Please design the shelf for the bottom of a conveyor stand. It closes an opening of 820 x 2,155.2 mm between 40 mm high frame tubes, flush with their tops. The tubes aren't yet joined when the shelf goes in.

Measure from the opening's near end. Four 30 mm wide ribs cross underneath, centred at 479.3, 685.3, 1,077.6 and 1,636.4 mm. Six upright levelling studs, 14 mm in diameter, pass through 10 mm in from each long side, at 20, 1,117.6 and 2,135.2 mm. They move up and down when the stand is levelled.

The load is 50 kg of carton blanks, which may all lie between two ribs. Indoor use, 100 a year.

I make the shelf from one flat S235 sheet, 2 mm thick, laser cut to the full 820 x 2,155.2 mm. The loose frame tubes can then be clamped against its edges, so the shelf sets the frame's size and squareness before welding.

The widest free panel is 529 mm, between the last two ribs. With 490 N spread over it, the bending moment is 490 x 529/8 = 32 N·m on a strip 820 mm wide, which gives 59 MPa.

Each stud gets a 26 mm wide notch, open to the long edge and rounded about the stud's axis. That leaves 6 mm between stud and sheet for the stud to move and for weld distortion. On the open side the frame tube is nearer: 10 - 7 = 3 mm from the stud. The sheet needs no folds, because the ribs and frame stiffen it.

The model, in CadQuery:

```python
"""Shelf. y = 0 lies 40 mm before the opening's near end, x = 0 on its centre line, z = 0 on the sheet's underside."""

import cadquery as cq

CHAIN_PITCH = 12.7
WIDTH, PER_BAY = 900, 9
PITCH, MID_PITCH = 10 * CHAIN_PITCH, 8 * CHAIN_PITCH
BAY = (PER_BAY - 1) * PITCH + MID_PITCH
LENGTH, SIDE = 2 * BAY, WIDTH / 2
TUBE = 40
INSIDE = WIDTH - 2 * TUBE
STUD_IN = 50
STUD_BACK = 60
NOTCH_W = 26
FEET = [(s * (SIDE - STUD_IN), y) for y in (STUD_BACK, BAY - TUBE / 2 + STUD_BACK, LENGTH - STUD_BACK) for s in (-1, 1)]
SHELF_T = 2
CAP_R = 2

notches = (
    cq.Workplane("XY")
    .pushPoints([(x + x / abs(x) * NOTCH_W / 2, y) for x, y in FEET])
    .slot2D(2 * NOTCH_W, NOTCH_W)
    .extrude(SHELF_T)
)

shelf = (
    cq.Workplane("XY", origin=(0, BAY, 0))
    .rect(INSIDE, LENGTH - 2 * TUBE)
    .extrude(SHELF_T)
    .edges("|Z")
    .fillet(CAP_R)
    .cut(notches)
)

result = shelf
```
